Four of these clamp a servo motor's aluminium housing between its two end shields; the motor hangs from the front one.
- Datum: the head's seat in the front shield. The counterbore there is 6 across and 3.3 deep, and the head must stay below its rim.
- Clearance holes of 3.4 run from the seat to the rear shield's joint, 97.7 away.
- There an M3 x 0.5 thread in cast aluminium is 8.2 deep.
- The four, on a 55 circle, must hold 2.8 N m of motor torque by friction alone.
- The motor warms by about 60 K, and its aluminium grows more than steel.
- Tightened from the front with a hexagon key.
- Quantity: 40,000 a year.

At 40,000 a year a long thin screw is headed and thread rolled from wire. Nothing is cut, and the shank simply stays at 2.68 mm, the size the thread is rolled from.

It is 105 long, so 7.3 mm sits in the aluminium, 2.4 diameters, with 0.9 left to the thread's end. The thread is 12 long and starts well before the joint, so it can't run out while tightening. A 5.5 x 3 head hides in the counterbore with 0.3 to spare; its 2.5 hexagon is 1.6 deep.

I would tighten to about 1.5 kN. Four screws at a friction of 0.15 then hold 6000 × 0.15 × 0.0275 = 25 N m. Heating adds 0.067 mm of stretch, some 790 N, which brings the thread to 2290 / 5.03 = 455 MPa. With the twist of tightening on top, that calls for class 8.8, hence 23MnB4, hardened, then zinc plated.

The part in FreeCAD (millimetres):

```python
"""Body screw. Clamps the housing between the shields; its shank stays at the size that the thread is rolled from."""

import math

import FreeCAD as App
import Part
from FreeCAD import Vector

TIE_LENGTH = 105
M3 = 3
TIE_THREAD = 12
TIE_SHANK = 2.68
TIE_HEAD_D, TIE_HEAD_H, TIE_KEY, TIE_KEY_DEEP = 5.5, 3, 2.5, 1.6  # head as ISO 4762


def half_section(*points):
    """A closed outline of (radius, z) points, to revolve about z."""
    corners = [Vector(r, 0, z) for r, z in points]
    return Part.Face(Part.makePolygon(corners + corners[:1]))


screw = half_section((0, -TIE_LENGTH), (M3 / 2, -TIE_LENGTH), (M3 / 2, TIE_THREAD - TIE_LENGTH), (TIE_SHANK / 2, TIE_THREAD - TIE_LENGTH), (TIE_SHANK / 2, 0),
                     (TIE_HEAD_D / 2, 0), (TIE_HEAD_D / 2, TIE_HEAD_H - 0.3), (TIE_HEAD_D / 2 - 0.3, TIE_HEAD_H), (0, TIE_HEAD_H)).revolve(Vector(0, 0, 0), Vector(0, 0, 1), 360)

key_radius = TIE_KEY / 2 / math.cos(math.pi / 6)  # to a corner
key_corners = [Vector(key_radius * math.cos(i * math.pi / 3), key_radius * math.sin(i * math.pi / 3), TIE_HEAD_H) for i in range(6)]
key = Part.Face(Part.makePolygon(key_corners + key_corners[:1])).extrude(Vector(0, 0, -TIE_KEY_DEEP))
screw = screw.cut(key)

result = screw
Part.show(result)
```
